Design the upright plate that carries a flange bearing under a lifting machine's frame. Sizes are from the shaft's axis.

The bearing unit has a 175 mm square flange and four M16 screws on a 143 mm square. The screws reach 17 mm beyond the flange's seat. A 60 mm shaft passes through and on behind. The bearing's centre stands 29 mm in front of the seat.

Overhead is the underside of a horizontal flange, 258 mm above the axis and 250 mm wide. Two 12 mm stiffeners, centred 97 mm to either side, come down 155 mm from it against the plate's front.

The bearing pulls down with up to 9.2 kN. At one end of the shaft there is also 5.6 kN sideways, in the plate's plane. The plate is reached from behind only before the frame is closed up. Twelve are needed a year.

Access from behind is poor, so the plate itself holds the bearing's threads. At 25 mm thick it takes the full 17 mm of each M16 screw, just over one diameter.

The bearing's centre stands 41.5 mm in front of the plate's middle, so 9.2 kN bends it with 382 N m. Across the two upper threads 188 mm of width remain, and the stress is 382,000 / (188 × 25² / 6) = 20 MPa. Plain S235 is ample. The sideways 5.6 kN acts along the plate's stiff direction: 7 MPa at the top.

The width is 220 mm. The stiffeners, which end 15.5 mm above the bearing's flange, then land on the plate with 7 mm left outside them for a weld. The plate ends 95 mm below the axis, 7.5 mm past the bearing. A 76 mm hole leaves 8 mm round the shaft.

Outline and hole are cut from plate. The threads are tapped after welding, when heat can no longer pull them out of square.

The model, in CadQuery:

```python
"""Hanger plate."""

import cadquery as cq

SIDES = (-1, 1)


def grid(dx, dy, x=0, y=0):
    return [(x + i * dx / 2, y + j * dy / 2) for i in SIDES for j in SIDES]


PAD_T, PLATE_R = 12, 5  # thickness of the pad between frame and flange; radius of the plate's corners
SHAFT_DROP = 285
BEARING_BOLTS = grid(143, 143)
SHAFT_HOLE = 76
HANGER_W, HANGER_T, HANGER_BELOW = 220, 25, 95
HANGER_FLANGE = (146, 250, 15)
HANGER_ABOVE = SHAFT_DROP - PAD_T - HANGER_FLANGE[2]

result = (
    cq.Workplane("XY")
    .center(0, (HANGER_ABOVE - HANGER_BELOW) / 2)
    .rect(HANGER_W, HANGER_ABOVE + HANGER_BELOW)
    .extrude(HANGER_T)
    .edges("|Z")
    .fillet(PLATE_R)
    .faces(">Z")
    .workplane(origin=(0, 0, HANGER_T))
    .hole(SHAFT_HOLE)
    .pushPoints(BEARING_BOLTS)
    .hole(16)
)
```
